Design the head of a toy praying mantis, the piece that tells a child what the toy is: long neck, two big eyes, antennae. It stands on the nose of a 3 mm deck, 16 mm wide, whose front edge is 6.5 mm ahead of a single M3 × 10 screw. The screw comes from below and its nut, 5.5 mm over flats and 2.4 mm high, sits on top of the head's foot. The head leans 45° forward from upright.

It carries two self-adhesive eyes of 17 mm diameter on the side that faces forward and down. Keep it within 100 mm across and 100 mm along the lean. It bears only its own weight, but children will pick the toy up by it. 200 a year.

The head is a flat plate with a foot at 45° to it, and that settles how to print it: in PETG, face down. The foot then rises from the bed at 45° and needs no support, and the eyes stick to the smooth side.

The plate is 2 mm thick, 76 mm across the antennae and 81 mm long. The neck narrows to 8.7 mm, then forks with a 4 mm radius into two branches. Windows lighten it and leave a middle rib of 1.8 mm and side rails of at least 1 mm, thinnest just below the fork's branches. Each branch ends in a 20 mm pad, which leaves a 1.5 mm rim round its eye; the eyes are 34 mm apart. The antennae are 2.6 mm wide and blended at the root; they and the thin rails are the weak places.

The foot is 16 mm wide like the deck, and 3 mm thick under the nut. Deck, foot and nut take 8.4 mm of the 10 mm screw. The foot's top slopes up from the nut's seat to thicken the bend into the neck.

The model, in CadQuery:

```python
"""Head. Its face lies on z = 0 and looks to -z; the foot leans back from the lower edge.

The origin is the middle of that edge, 7 mm ahead of the screw and so 0.5 mm ahead of the deck's front edge; y runs up the neck.
HEAD_Y and HEAD_SCREW_Y are the places of edge and screw along the deck, counted towards the tail from the toy's crank shaft.
"""

from math import cos, degrees, hypot, pi, radians, sin, tan
import cadquery as cq

M3_HOLE = 3.4
HEAD_T, HEAD_LEAN = 2, 45
HEAD_Y, HEAD_SCREW_Y = -7.5, -0.5
FOOT_W, FOOT_L, FOOT_T, FOOT_R = 16, 12, 3, 2.5
FOOT_BROW, FOOT_LAND, FOOT_SLOPE_END = 4.4, 1.5, 3  # its top falls from the neck to the nut's seat
NECK_ARC = [(5.5, 3.5), (5.7, 30), (13.5, 51)]
FORK_Y, FORK_R = 43.8, 4
EYE_PITCH, EYE_Y, PAD_D = 34, 58.5, 20
ANTENNA_ROOT, ANTENNA_L, ANTENNA_W, ANTENNA_ANGLE = (21.5, 65.5), 17.5, 2.6, 51
TIP_L, TIP_W, TIP_ANGLE, TIP_SHIFT = 10.5, 2.4, -6, 0.4
WINDOWS = [
    [(0.9, 5.4), (3.4, 5.4), (2.9, 15.8), (0.9, 15.8)],
    [(0.9, 17.4), (2.9, 17.4), (3.5, 27.5), (0.9, 26.2)],
    [(0.9, 28.4), (4.4, 30.8), (6.3, 38.4), (0.9, 41.2)],
    [(1.5, 42.9), (7.1, 39.8), (8.5, 43), (8.5, 49.6)],
]
WINDOW_R, BLEND_R, TIP_BLEND_R = 0.4, 1.2, 1

sole = cq.Plane(origin=(0, 0, 0), xDir=(1, 0, 0), normal=(0, cos(radians(HEAD_LEAN)), sin(radians(HEAD_LEAN))))
antenna = cq.Plane(
    origin=(*ANTENNA_ROOT, 0),
    xDir=(cos(radians(ANTENNA_ANGLE)), sin(radians(ANTENNA_ANGLE)), 0),
    normal=(0, 0, 1),
)
tip = cq.Plane(
    origin=antenna.toWorldCoords((ANTENNA_L, 0)) + cq.Vector(TIP_SHIFT, TIP_SHIFT, 0),
    xDir=(cos(radians(TIP_ANGLE)), sin(radians(TIP_ANGLE)), 0),
    normal=(0, 0, 1),
)


def tip_blend(side):
    """Arc from the antenna's left (1) or right (-1) side to the tip, and the angle where it meets the ellipse."""
    a, b = TIP_L / 2, TIP_W / 2
    low, high = pi, 2 * pi
    for _ in range(50):
        t = (low + high) / 2
        x, y = a * cos(t), b * sin(t)
        reach = TIP_BLEND_R / hypot(b * cos(t), a * sin(t))
        center = tip.toWorldCoords((x + reach * b * cos(t), y + reach * a * sin(t)))
        if antenna.toLocalCoords(center).y > side * (ANTENNA_W / 2 + TIP_BLEND_R):
            low = t
        else:
            high = t
    start = antenna.toWorldCoords((antenna.toLocalCoords(center).x, side * ANTENNA_W / 2))
    end = tip.toWorldCoords((x, y))
    middle = center + ((start - center) + (end - center)).normalized() * TIP_BLEND_R
    return cq.Edge.makeThreePointArc(start, middle, end), start, degrees(t)


# antenna with its tip
right_blend, right_start, right_angle = tip_blend(-1)
left_blend, left_start, left_angle = tip_blend(1)
right_root = antenna.toWorldCoords((0, -ANTENNA_W / 2))
left_root = antenna.toWorldCoords((0, ANTENNA_W / 2))
antenna_outline = cq.Wire.assembleEdges(
    [
        cq.Edge.makeLine(right_root, right_start),
        right_blend,
        cq.Edge.makeEllipse(TIP_L / 2, TIP_W / 2, tip.origin, tip.zDir, tip.xDir, right_angle, 360),
        cq.Edge.makeEllipse(TIP_L / 2, TIP_W / 2, tip.origin, tip.zDir, tip.xDir, 0, left_angle),
        left_blend,
        cq.Edge.makeLine(left_start, left_root),
        cq.Edge.makeLine(left_root, right_root),
    ]
)

face = (
    cq.Workplane("XY")
    .moveTo(*NECK_ARC[0])
    .threePointArc(*NECK_ARC[1:])
    .lineTo(EYE_Y - FORK_Y, EYE_Y)
    .lineTo(0, FORK_Y)
    .lineTo(0, NECK_ARC[0][1])
    .close()
    .extrude(HEAD_T)
    .union(cq.Workplane("XY").center(EYE_PITCH / 2, EYE_Y).circle(PAD_D / 2).extrude(HEAD_T))
    .union(cq.Workplane("XY").add(antenna_outline).toPending().extrude(HEAD_T))
    .edges("|Z")
    .edges(
        cq.selectors.BoxSelector(
            (EYE_PITCH / 2, EYE_Y + 1, 0), ((EYE_PITCH + PAD_D) / 2, EYE_Y + PAD_D / 2, HEAD_T)
        )
    )
    .fillet(BLEND_R)
    .mirror("YZ", union=True)
    .edges("|Z")
    .edges(cq.selectors.BoxSelector((-1, FORK_Y - 1, 0), (1, FORK_Y + 1, HEAD_T)))
    .fillet(FORK_R)
)

windows = cq.Workplane("XY")
for corners in WINDOWS:
    windows = windows.polyline(corners).close()
windows = windows.extrude(HEAD_T).edges("|Z").fillet(WINDOW_R).mirror("YZ", union=True)

# foot, from the side
brow = -FOOT_BROW * tan(radians(HEAD_LEAN))
foot = (
    cq.Workplane(cq.Plane(origin=(0, 0, 0), xDir=sole.yDir * -1, normal=(-1, 0, 0)))
    .polyline([(0, 0), (FOOT_L, 0), (FOOT_L, FOOT_T), (FOOT_SLOPE_END, FOOT_T), (brow, FOOT_BROW)])
    .close()
    .extrude(FOOT_W / 2, both=True)
    .edges(cq.selectors.ParallelDirSelector(cq.Vector(0, 1, 0)) + cq.selectors.ParallelDirSelector(sole.zDir))
    .fillet(FOOT_R)
)
foot_end = FOOT_BROW / cos(radians(HEAD_LEAN)) - FOOT_LAND
foot = foot.cut(
    cq.Workplane("XY").box(2 * FOOT_W, FOOT_W, 2 * FOOT_W, centered=(True, False, True)).translate((0, foot_end, 0))
)
foot = foot.cut(cq.Workplane(sole).center(0, HEAD_Y - HEAD_SCREW_Y).circle(M3_HOLE / 2).extrude(FOOT_T))

result = foot.union(face).cut(windows)
```
